Cooling air passes through louvres in two side panels of a field robot. Behind each set lies a filter that keeps dust and chaff out.

Datum: the panel's vertical centreline and the deck's underside.

- The panel has two columns of six louvres, each 80 × 10 mm, centred 58 mm to either side. Their centres are 44 to 119 mm below the deck.
- A frame rail lies against the panel down to 40 mm below the deck.
- In one of the panels, socket nuts come to within 108 mm of the centreline.
- The battery's side is 35 mm behind the panel.
- About 10 l/s must pass.
- The filter has no frame or clips to hold it, and stays with the panel when this is taken off.
- Four a year, for dusty air up to 35 °C.

Open-cell foam stops chaff and coarse dust and still lets a fan's air through. Cut as a flat mat, it can be glued straight to the panel, so it needs no frame and comes away with it. A laser cuts the outline without a die, which four mats a year wouldn't repay.

The mat is 206 × 93 mm and 5 mm thick. It reaches 5 mm past the louvres at each side and 10 mm below the lowest, which leaves a border for the glue. At 103 mm from the centreline it stays 5 mm clear of the socket nuts, so one size fits both panels.

The top edge stops 1 mm under the frame rail. The hollow of the uppermost louvres runs about 2 mm past it, a small leak that I accept because the rail covers half of it.

CAD program (FreeCAD, mm):

```python
"""Filter mat. Open-cell foam behind the side louvres

x = 0 is the panel's centreline and y = 0 its inner face; z counts up from the ground, with the deck's underside at 440.
"""

import FreeCAD as App
import Part
from FreeCAD import Vector

THICK = 5
TOP_RAIL_Z = 400

mat = Part.makeBox(206, THICK, TOP_RAIL_Z - 1 - 306, Vector(-103, 0, 306))
corners = [e for e in mat.Edges if e.BoundBox.YLength > THICK / 2]
mat = mat.makeFillet(4, corners)

result = mat
Part.show(result)
```
